Each leg of a small work table needs a foot that ties it to a steel deck. The leg is a 40 x 40 x 4 mm tube in aluminium 6063, and its centre is the datum. The deck has one M10 thread, 10 mm deep, 42 mm inward from the datum in both x and y.

Thin panels will cover the two outer faces of the leg, so nothing may stand out beyond those faces. Inward, under the table, there is room enough. A hex key must reach the screw from above with the leg in place.

Each leg carries about 400 N, and up to 900 N when someone leans on the table. The table stands indoors and is taken off now and then. With four legs to a table we need 120 a year.

Since the leg is aluminium, the foot should be too, so that the two can be welded. I use 8 mm plate in 6061-T6, laser-cut and deburred.

The foot is an 80 mm square with the leg in one corner. Two edges lie flush with the leg's outer faces, which keeps the panels flat. The other two run 60 mm inward from the leg's centre to reach the deck's thread. The screw passes through an 11 mm hole there, 18 mm from the nearest edges.

The hole's centre is 31 mm from the leg's corner, so an M10 head, 16 mm across, leaves 23 mm for the weld and the key. Strength isn't the issue, because the plate lies flat on the deck and 900 N goes straight down. A 10 mm hole under the leg's centre completes the piece.

CAD program (build123d, mm):

```python
"""Stand shoe."""

import math
from collections import namedtuple
from build123d import *

Thread = namedtuple("Thread", "pitch clear sink head key button dome")
METRIC = {
    3: Thread(0.5, 3.4, 6.5, 5.5, 2.5, 5.7, 1.65),
    4: Thread(0.7, 4.5, 8, 7, 3, 7.6, 2.2),
    5: Thread(0.8, 5.5, 10, 8.5, 4, 9.5, 2.75),
    6: Thread(1, 6.6, 11, 10, 5, 10.5, 3.3),
    8: Thread(1.25, 9, 15, 13, 6, 14, 4.4),
    10: Thread(1.5, 11, 18, 16, 8, 17.5, 5.5),
    12: Thread(1.75, 13.5, 20, 18, 10, 0, 0),
    16: Thread(2, 17.5, 26, 24, 14, 0, 0),
    20: Thread(2.5, 22, 33, 30, 17, 0, 0),
}
LEAD_IN = 0.5  # chamfer at the mouth of a seat and the end of a spigot
EDGE_BREAK, FINGER = 0.3, 24  # chamfer of cut edges; from this size on, also of the mouths of plain holes and the corners of thick plates
RUN_OUT = 3  # pitches that a blind hole is drilled deeper than its thread
Bore = namedtuple("Bore", "at d depth kind pitch through", defaults=(0, False))


def lifted(places, rise):
    return [place * Pos(0, 0, rise) for place in places]


def drilled(places, d, depth, through=True):
    return [Bore(place, d, depth, "drill", 0, through) for place in places]


def passing(places, size, depth):
    return drilled(places, METRIC[size].clear, depth)


def bores(holes):
    """The solids that these holes take out of a piece."""
    out = []
    for hole in holes:
        r, end = hole.d / 2, -hole.depth
        edge = [(r + LEAD_IN, 0), (r, -LEAD_IN)] if hole.kind == "seat" else [(r, 0)]
        foot = [(r, end), (0, end - 0.6 * r * (hole.kind == "ream" and not hole.through))]
        if hole.kind == "tap" and not hole.through:
            core, tip = r - hole.pitch / 2, end - RUN_OUT * hole.pitch
            foot = [(r, end), (core, end), (core, tip), (0, tip)]
        section = Face(Wire.make_polygon([(x, 0, z) for x, z in [(0, 0), *edge, *foot]]))
        out.append(hole.at * Solid.revolve(section, 360, Axis.Z))
    return out


def outline(points, plane=Plane.XY, radius=0):
    """A closed polygon, with all its corners rounded if a radius is given."""
    face = Face(Wire.make_polygon([(x, y, 0) for x, y in points]))
    face = face.fillet_2d(radius, face.vertices()) if radius else face
    return plane * (face if face.normal_at().Z > 0 else -face)


def box_points(x0, x1, y0, y1):
    return [(x0, y0), (x1, y0), (x1, y1), (x0, y1)]


Plate = namedtuple("Plate", "points thick holes windows dressed", defaults=((), (), True))


def flat_piece(plate, *windows):
    with BuildPart() as piece:
        extrude(outline(plate.points), plate.thick)
        for window in [*windows, *(outline(box_points(*box), radius=radius) for *box, radius in plate.windows)]:
            extrude(window, plate.thick, mode=Mode.SUBTRACT)
        if plate.dressed:
            upright = [edge for edge in piece.edges().filter_by(Axis.Z) if any(math.dist(tuple(edge @ 0)[:2], corner) < EDGE_BREAK for corner in plate.points)]
            chamfer(piece.edges().filter_by(Plane.XY) + upright * (plate.thick >= FINGER), EDGE_BREAK)
        if plate.holes:
            add(bores(plate.holes), mode=Mode.SUBTRACT)
        for d in {hole.d for hole in plate.holes if hole.d >= FINGER and hole.kind != "tap"}:
            rims = piece.edges().filter_by(GeomType.CIRCLE).filter_by(lambda edge: math.isclose(edge.radius, d / 2))
            if mouths := rims.filter_by(lambda edge: round(edge.arc_center.Z, 3) in (0, plate.thick)):
                chamfer(mouths, EDGE_BREAK)
    return piece.part


def both_faces(places, size, thick):
    """Clearance holes through a sheet that lies on these places."""
    return passing(lifted(places, thick), size, thick)


PROFILE = 40
SHOE = 8
SHOE_SCREW = Pos(-42, -42)
STAND_SHOE = Plate(box_points(-60, PROFILE / 2, -60, PROFILE / 2), SHOE, both_faces([SHOE_SCREW], 10, SHOE) + drilled([Pos(0, 0, SHOE)], 10, SHOE), dressed=False)

result = flat_piece(STAND_SHOE)
```
